A wheeled laboratory furnace of up to 300 kg stands on a bolted frame. This is the frame's lower lengthwise member, one at the front and one at the rear. Positions are in mm from the left corner post.

- It spans 1380 between corner posts 30 deep, with outer faces flush.
- A middle post stands on it at 790 to 850, 60 above the rail's underside. A cross rail butts against its inner face at 790 to 820.
- Two 30 x 30 cross bars meet the inner face, centred at 1090 and 1290, undersides flush.
- Corner brackets take M6 screws 27 from the flanks of posts and bars.
- From below, M6 screws hold castor plates at 25 and 1355, and floor sheets at 80, 420, 760, 850 and 1300.
- The front rail carries a door pivot on top, M6 at 937 and 957.
- Worst load: half the machine, 1470 N, at mid-length.
- 40 a year.

More than a dozen screws reach this rail from below, above and inside, so it is sawn from 30 x 60 slot profile in 6063-T6. T-nuts slide to each position, and the rail needs no drilled or tapped hole. At 40 a year, a saw cut and 12 µm of anodising are all the work.

The section stands on edge. That puts the middle post's foot 60 mm up, and makes the rail about four times as stiff as the same profile laid flat. With 1470 N at the middle of 1380 mm, the moment is 1470 x 1.38 / 4 = 507 N m. Over a section modulus of about 8.4 cm³ that is 60 MPa, roughly a third of the alloy's yield strength.

Each 60 mm face has two slots, 30 mm apart. The lower one lies 15 mm above the underside, level with the middle of the 30 mm cross bars, so their brackets bolt straight to it. The 30 mm thickness matches the posts, which keeps both faces flush.

The model, in CadQuery:

```python
"""Bottom rail: z runs along it from the left corner post, and x points up from its mid-height."""

import cadquery as cq

TAP_DRILL = {3: 2.5, 4: 3.3, 5: 4.2, 6: 5, 8: 6.8}

LENGTH = 1500
CELL, WIDE = 30, 60  # 30-series profile, slot 8
HALF = CELL / 2
CORE = TAP_DRILL[8]
SLOT = [(5, 0), (5, -0.8), (4.1, -0.8), (4.1, -2.2), (8.25, -2.2), (8.25, -5), (4.25, -9)]
PROFILE_R, VOID = 2, [(4.5, 12.8), (4.5, 9), (9, 4.5), (9, -4.5), (4.5, -9), (4.5, -12.8)]
BOTTOM_RAIL = LENGTH - 2 * WIDE


def both_sides(points):
    """An outline from its right half."""
    return points + [(-u, v) for u, v in reversed(points)]


length = BOTTOM_RAIL

cores = [(-HALF, 0), (HALF, 0)]
mouths = [(x, side * HALF, 90 - 90 * side) for x, _ in cores for side in (1, -1)]
mouths += [(side * WIDE / 2, 0, -90 * side) for side in (1, -1)]

bar = (
    cq.Workplane("XY")
    .rect(WIDE, CELL)
    .extrude(length)
    .edges("|Z")
    .fillet(PROFILE_R)
)

slot = cq.Workplane("XY").polyline(both_sides(SLOT)).close().extrude(length)
for x, y, angle in mouths:
    bar = bar.cut(slot.rotate((0, 0, 0), (0, 0, 1), angle).translate((x, y, 0)))

core = cq.Workplane("XY").pushPoints(cores).circle(CORE / 2).extrude(length)
void = cq.Workplane("XY").polyline(both_sides(VOID)).close().extrude(length)

result = bar.cut(core).cut(void)
```
